The bolt that clamps an oven door swings sideways out of a fork on the door's yoke. At its root it needs a pivot piece, which turns on an upright pin in a clevis.

Datum: the pin's axis at the clevis's mid-height.

- Pin: 6 mm, hardened, fixed in height
- Clevis: 20.5 mm between its cheeks; its back lies 12 mm behind the axis
- Two screw heads on that back: their nearest edges are 6.3 mm to each side and 8.3 mm behind the axis
- Bolt: M6 stud, square to the pin at mid-height, its end 3.5 mm in front of the axis; a thin nut locks it from outside
- Pull: up to 2.5 kN
- Motion: about 105° by finger, a few times a day, unlubricated
- 400 pieces a year

The screw heads decide the diameter. Their edges lie √(6.3² + 8.3²) = 10.4 mm from the pin, so a 20 mm cylinder turns past them with 0.4 mm to spare. Its length is also 20 mm, which leaves 0.25 mm at each cheek.

I turn it from free-cutting 11SMnPb30 and zinc-plate it. The pin's bore is 6.1 mm for free running. The bolt's M6 hole is drilled from one side only, into the bore. That gives a thread of 10 - 3.05 = 6.95 mm, of which the bolt uses 6.5, so it stops short of the pin.

At 2.5 kN the pin bears on the back of the bore, which the bolt's hole doesn't reach, with 2500 / (6 × 20) = 21 MPa. That is mild for slow turning by hand. The outer edges are chamfered 0.5 mm.

The model, in CadQuery:

```python
"""Swing barrel. Turns on the clevis's pin."""

import cadquery as cq

EDGE = 0.5
RUN = 0.1
CLEVIS_PIN_D = 6
BARREL_D, BARREL_L, BARREL_BORE = 20, 20, CLEVIS_PIN_D + RUN
BOLT_D = 6

barrel = (
    cq.Workplane("XY")
    .circle(BARREL_D / 2)
    .extrude(BARREL_L / 2, both=True)
    .faces("<Z or >Z")
    .edges("%CIRCLE")
    .chamfer(EDGE)
    .faces(">Z")
    .workplane()
    .hole(BARREL_BORE)
)

bolt_hole = cq.Workplane("XZ").circle(BOLT_D / 2).extrude(BARREL_D)  # M6

result = barrel.cut(bolt_hole)
```
